- Fixed axle of the idler gear in a robot's swing drive.
- Heights from the floor of the gear pocket:
  - below 0: a 20 mm bore in the iron frame, 19 deep
  - 16 to 32: the gear's ball bearing, 25 × 47 × 16, whose inner ring stands still
  - 32 to 39.8: a loose steel spacer round the pin, 25.2 mm inside and 31 outside, which keeps the inner ring from climbing
  - 40: underside of a steel cover, with a blind 12 mm bore, 10 deep, on the same axis
- The gear's teeth lie at 16 to 36, on a pitch radius of 85. Pinion and driven gear mesh on opposite sides of it, in line. The pinion has a pitch radius of 30 and gives 88 N m at peak, in both directions.
- Runs in oil splash. The cover is lifted off for service.
- Yearly need: 600.

Both meshes push the idler the same way, so the pin carries 2 × 88 / 0.03 = 5.9 kN. Held only in the frame, its 20 mm shank would bend under 5.9 kN at 26 mm, about 195 MPa, and the gear would tilt. I use the cover as a second support.

The shank is 20.04 for a press fit and 18 long, clear of the bore's floor. A collar of 31 mm stands on the pocket floor and carries the inner ring at 16. The bearing seat is 25.01. It ends at 39.8, just short of the cover, and a journal of 11.98 slides 9 mm into the cover's bore. The cover takes about 3.8 kN, which bends the journal's root with roughly 110 MPa.

42CrMo4 is turned, hardened and tempered to 34 HRC, then ground on the seats.

The part in FreeCAD (millimetres):

```python
"""Idler pin."""

import FreeCAD as App
import Part
from FreeCAD import Vector

PRESS = 0.04
RING_FIT = 0.02
IDLER_BEARING_BORE = 25  # double-row ball bearing 3005
PAD_Z = 450
POCKET_Z = 410
GEAR_Z = 426
START = -18
EDGE = 0.8
IDLER_PIN = [(20 + PRESS, 0), (31, GEAR_Z - POCKET_Z), (IDLER_BEARING_BORE + RING_FIT / 2, PAD_Z - POCKET_Z - 0.2), (12 - RING_FIT, 49)]  # borne in deck and cover

(d1, z1), (d2, z2), (d3, z3), (d4, z4) = IDLER_PIN

# (r, z) along the outside, with its corners chamfered
line = [
    (0, START),
    (d1 / 2 - EDGE, START),
    (d1 / 2, START + EDGE),
    (d1 / 2, z1),
    (d2 / 2 - EDGE, z1),
    (d2 / 2, z1 + EDGE),
    (d2 / 2, z2 - EDGE),
    (d2 / 2 - EDGE, z2),
    (d3 / 2, z2),
    (d3 / 2, z3 - EDGE),
    (d3 / 2 - EDGE, z3),
    (d4 / 2, z3),
    (d4 / 2, z4 - EDGE),
    (d4 / 2 - EDGE, z4),
    (0, z4),
]

points = [Vector(r, 0, z) for r, z in line]
outline = Part.Face(Part.makePolygon(points + [points[0]]))

result = outline.revolve(Vector(0, 0, 0), Vector(0, 0, 1), 360)
Part.show(result)
```
